Design the cover over the elbow motor of a painting robot. The motor stands out of the arm's side and has to be enclosed against solvent vapour.

Sizes in mm from the motor's axis, heights from the cover's joint face:
- The arm's flat face is keyhole-shaped: radius 61.8 round the axis and a lobe of radius 32.8 at (0, −76), joined by hollows.
- M4 threads at (±39.6, 39.6), (±35, −47) and (0, −103); a gasket lies between.
- Motor and brake: within 70 diameter, up to 39.2 high. Encoder: 48 diameter, up to 67.2 high. Keep at least 1 free.
- Cables rise in the lobe and need 25 of height.
- Air inside at up to 0.06 MPa; the outside gets paint mist and is wiped with solvent.
- 300 a year.

The cover steps down with what it hides. Over the lobe it is 32 mm high, which leaves 27 mm for the cables. A round tier of 108 mm diameter rises to 48 mm over the brake, and one of 76 mm to 74 mm over the encoder. Inside, that leaves about 4 mm over the brake and 1.8 mm over the encoder. One full-height keyhole would enclose a lot of empty room.

Such a stepped hood is a natural sand casting at 300 a year: A356 with 5 mm walls and 1.5° of draft, or 4 mm and 1° at the flutes. The tiers meet in 3 mm fillets and their tops are well rounded, so paint wipes off.

At the joint the outline is drawn flush with the arm's face, to about 0.1 mm; both edges stay as cast, so a step of up to about 1 mm can remain. Only the rim is faced, for the gasket, and the five screw seats are spot-faced. Five flutes let the screws reach down to 6 mm of metal at the joint.

The model, in CadQuery:

```python
"""Elbow motor cover."""

import math
import cadquery as cq

STOCK = 3  # on every machined face of a casting
DRAFT, BLEND = 1.5, 3
COVER_WALL = 5
CLEARANCE = 4.5  # M4, ISO 273 medium
CAP_HEAD = 7  # M4, ISO 4762


def polar(radius, angle):
    return radius * math.cos(math.radians(angle)), radius * math.sin(math.radians(angle))


def both_sides(*points):
    return tuple((side * x, y) for x, y in points for side in ((1, -1) if x else (1,)))


def mirrored(*half):
    """The rounds of an outline that is symmetric about y, from those of its right half, bottom to top."""
    return [*half, *((-x, y, r) for x, y, r in half[::-1] if x)]


KNUCKLE = 128
KEYHOLE = mirrored((0, -76, 35), (47, -64, -12), (0, 0, KNUCKLE / 2))  # the arm's outline 84 below its flat face; draft makes it 2.2 smaller at the face
MOTOR_COVER = [(x, y, r - 2) for x, y, r in KEYHOLE]
HEIGHT, EDGE = 74, 12
SCREW_FACE = 6
SCREWS = both_sides(polar(56, 45), (35, -47), (0, -103))
FLUTES = (45, 135, -35, 215, -90)
BODY_HEIGHT, BODY_EDGE = 32, 14
MOTOR_COVER_TIERS = (108, 48), (76, HEIGHT)


def tangents(rounds):
    """The straights that join rounds (x, y, radius), taken anticlockwise; a negative radius is a hollow."""
    lines = []
    for (ax, ay, ar), (bx, by, br) in zip(rounds, [*rounds[1:], rounds[0]]):
        angle = math.atan2(by - ay, bx - ax) - math.acos((ar - br) / math.hypot(bx - ax, by - ay))
        ux, uy = math.cos(angle), math.sin(angle)
        lines.append(((ax + ux * ar, ay + uy * ar), (bx + ux * br, by + uy * br)))
    return lines


def outline(rounds, grow=0):
    """Rounds joined by their tangents, as a belt would lie on them."""
    lines = tangents([(x, y, r + grow) for x, y, r in rounds])
    wire = cq.Workplane("XY", origin=(0, 0, -STOCK)).moveTo(*lines[0][0])
    for (_, end), (following, _) in zip(lines, [*lines[1:], lines[0]]):
        wire = wire.lineTo(*end).tangentArcPoint(following, relative=False)
    return wire.close()


def dome(profile, height, edge, wall=0):
    """A cover's drafted body over its joint face, with stock under the rim; with a wall, the room inside it."""
    return (
        profile.extrude(height + STOCK - wall, taper=DRAFT)
        .faces(">Z").edges().fillet(edge - wall)
    )


def at_tier_foot(edge):
    """Whether an edge is where a tier meets the body below it."""
    points = edge.positions([0, 0.5, 1])
    for (diameter, _), z in zip(MOTOR_COVER_TIERS, (BODY_HEIGHT, MOTOR_COVER_TIERS[0][1])):
        radius = diameter / 2 - (z + STOCK) * math.tan(math.radians(DRAFT))
        if all(abs(math.hypot(p.x, p.y) - radius) < 0.1 and z - 1.5 < p.z < z + 0.01 for p in points):
            return True
    return False


def flute(cover, wall=0):
    """Cuts the grooves in which a cover's screws lie; with a wall, the ribs that they make inside."""
    floor = -2 * STOCK if wall else SCREW_FACE + 1.5
    mouth = CAP_HEAD / 2 + 1.2 + 0.8 * wall + HEIGHT * math.tan(math.radians(1))
    for (x, y), angle in zip(SCREWS, FLUTES):
        dx, dy = polar(10, angle)
        groove = (
            cq.Workplane("XY", origin=(0, 0, -HEIGHT - 1))
            .center(x + dx, y + dy)
            .slot2D(20 + 2 * mouth, 2 * mouth, angle)
            .extrude(HEIGHT + 1 - floor, taper=1)
            .mirror("XY")
        )
        cover = cover.cut(groove)
    return cover


def elbow_motor_cover_shape(wall=0):
    cover = dome(outline(MOTOR_COVER, -wall), BODY_HEIGHT, BODY_EDGE, wall)
    for diameter, height in MOTOR_COVER_TIERS:
        disc = cq.Workplane("XY", origin=(0, 0, -STOCK)).circle(diameter / 2 - wall)
        cover = cover.union(dome(disc, height, EDGE, wall))
    if not wall:
        cover = cover.edges().filter(at_tier_foot).fillet(BLEND)
    return flute(cover, wall)


# Hollows the cover, faces its rim and drills it
result = (
    elbow_motor_cover_shape()
    .cut(elbow_motor_cover_shape(COVER_WALL))
    .cut(cq.Workplane("XY").rect(300, 300).extrude(-2 * STOCK))
    .copyWorkplane(cq.Workplane("XY", origin=(0, 0, SCREW_FACE + 2)))
    .pushPoints(SCREWS)
    .cboreHole(CLEARANCE, CAP_HEAD + 1, 2)
)
```
